At the free end of a printer's arm, a knob sets the tension of the head's belt. 400 a year.

- It turns on an M4 stud that comes out of the arm's end through a 4.5 mm hole. The stud stands 4 mm out when the belt is first fitted, and up to 2 mm more as the belt is drawn tight.
- The knob bears on that end, a flat face 26 wide and 20 high, and must turn on it while loaded.
- The two belt strands pull the stud inward with 50 N all the time, and up to 124 N at stall, when each carries the motor's 62 N.
- Users set it with two fingers, without tools. It must not wear or creep over the years, since the tension depends on it.
- Nothing stands beside it, but it shouldn't add more than 15 mm to the arm's length.

A steady 50 N on an M4 thread would let a plastic one creep, so the knob is turned from aluminium 6061-T6 and anodised.

The thread is 7 mm deep, enough for the stud's 4 mm at the start and its 2 mm of take-up, with 1 mm to spare. Even at the start, 4 mm of M4 is more than five turns, ample for 124 N. The hole is blind, so the outer face stays closed, and the whole knob is 11 mm long.

It bears on a hub 14 mm in diameter and 3 mm high. That keeps friction at a small radius and lifts the grip 3 mm off the arm's end, so fingertips on the rim don't rub on it.

With a friction of 0.2, tightening against 50 N takes roughly 0.2 × 50 × 5 = 50 N mm under the hub, at its mean radius of 5 mm, and 26 N mm in the thread. Together that is 76 N mm, or 6 N at the rim of a 24 mm knob, which two fingers manage. Twelve flutes, 1 mm deep and cut on the mill with a 4 mm cutter, give the grip.

CAD program (OpenSCAD, mm):

```openscad
// X knob.

$fn = 96;
eps = 0.01;

TAP_DRILL = 3.3;  // M4
X_KNOB_D = 24;
X_KNOB_L = 11;
X_KNOB_HUB = [14, 3];  // diameter, length
X_KNOB_FLUTES = 12;
FLUTE_D = 4;

// Blind tapped hole that opens downwards, with the drill's point.
module tapped(size, thread, drilled, drill) {
    r = drill / 2;
    rotate_extrude()
        polygon([
            [0, -eps], [size / 2, -eps], [size / 2, thread],
            [r, thread], [r, drilled], [0, drilled + 0.6 * r]
        ]);
}

X_KNOB_TAP = [7, 8.2];  // thread depth, drilled depth
X_KNOB_FLUTE_AT = X_KNOB_D / 2 + 1;

module x_knob() {
    r = X_KNOB_D / 2;
    hub = X_KNOB_HUB[0];
    hub_l = X_KNOB_HUB[1];

    difference() {
        rotate_extrude()
            polygon([
                [0, 0], [hub / 2, 0], [hub / 2, hub_l],
                [r - 0.5, hub_l], [r, hub_l + 0.5],
                [r, X_KNOB_L - 1], [r - 1, X_KNOB_L], [0, X_KNOB_L]
            ]);

        for (i = [0 : X_KNOB_FLUTES - 1])
            rotate([0, 0, 360 / X_KNOB_FLUTES * i])
                translate([X_KNOB_FLUTE_AT, 0, hub_l - eps])
                    cylinder(d = FLUTE_D, h = X_KNOB_L - hub_l + 2 * eps);

        tapped(4, X_KNOB_TAP[0], X_KNOB_TAP[1], TAP_DRILL);
    }
}

x_knob();
```
